- The running surface of an indoor vehicle's drive wheel, on concrete that may be dusty or damp.
- It goes on a steel rim, 190 mm outside and 70 mm wide. The rim has two grooves 6 mm wide and 1 mm deep, which start 16 mm before and 17 mm after its middle plane.
- The wheel's axis is 110 mm above the floor.
- It carries 9,810 N at up to 1.2 m/s, takes 2,940 N sideways at the floor, and sees 224 Nm when the brake drops. The wheel is also steered while standing still.
- The rim is replaced together with it.
- 600 a year.

Standing turns and braking try to peel the tread off its rim, so it is polyurethane, cast and bonded straight onto the steel. The brake's 224 Nm is 2,360 N at the rim's surface. Averaged over the 190 × 70 mm bond that is only 0.06 MPa, though the contact patch sees more. Two ribs of polyurethane fill the rim's grooves and back up the bond against sideways loads.

The tread is 15 mm thick, which the 220 mm diameter sets. Its edges are rounded to 6 mm, so they don't tear when the wheel scrubs round on the spot. That leaves 58 mm of flat width and 169 N per mm, which is too much for rubber: solid rubber tyres of this size are rated at little more than half the load, and even at 80 Shore A the tread would sink about 3 mm, a fifth of its thickness. Polyurethane of about 93 Shore A is some three times as stiff and sinks about half as far, and wheels of this size with such a tread are rated at a tonne or more; heating, flat spots and grip on damp concrete need a test. The mould parts in the middle plane, and the plain section releases to both sides.

CAD program (FreeCAD, mm):

```python
"""Tread: polyurethane of about 93 Shore A, cast and bonded onto the rim."""

import FreeCAD as App
import Part
from FreeCAD import Vector

WHEEL_R, TREAD_HALF = 110, 35
RIM_R = 95
TREAD_EDGE = 6
BOND_GROOVE, BOND_GROOVE_Z = (188, 6), (-16, 17)  # the rim's grooves, which the tread's ribs fill: diameter, width; where each begins along the axis, from the middle plane


def rod(diameter, start, end):
    return Part.makeCylinder(diameter / 2, abs(end - start), Vector(0, 0, min(start, end)))


def band(inside, outside, start, width):
    return rod(outside, start, start + width).cut(rod(inside, start, start + width))


tread = rod(2 * WHEEL_R, -TREAD_HALF, TREAD_HALF)
tread = tread.makeFillet(TREAD_EDGE, [e for e in tread.Edges if isinstance(e.Curve, Part.Circle)])
tread = tread.cut(rod(2 * RIM_R, -TREAD_HALF, TREAD_HALF))
tread = tread.multiFuse([band(BOND_GROOVE[0], 2 * RIM_R, z, BOND_GROOVE[1]) for z in BOND_GROOVE_Z])

result = tread.removeSplitter()
Part.show(result)
```
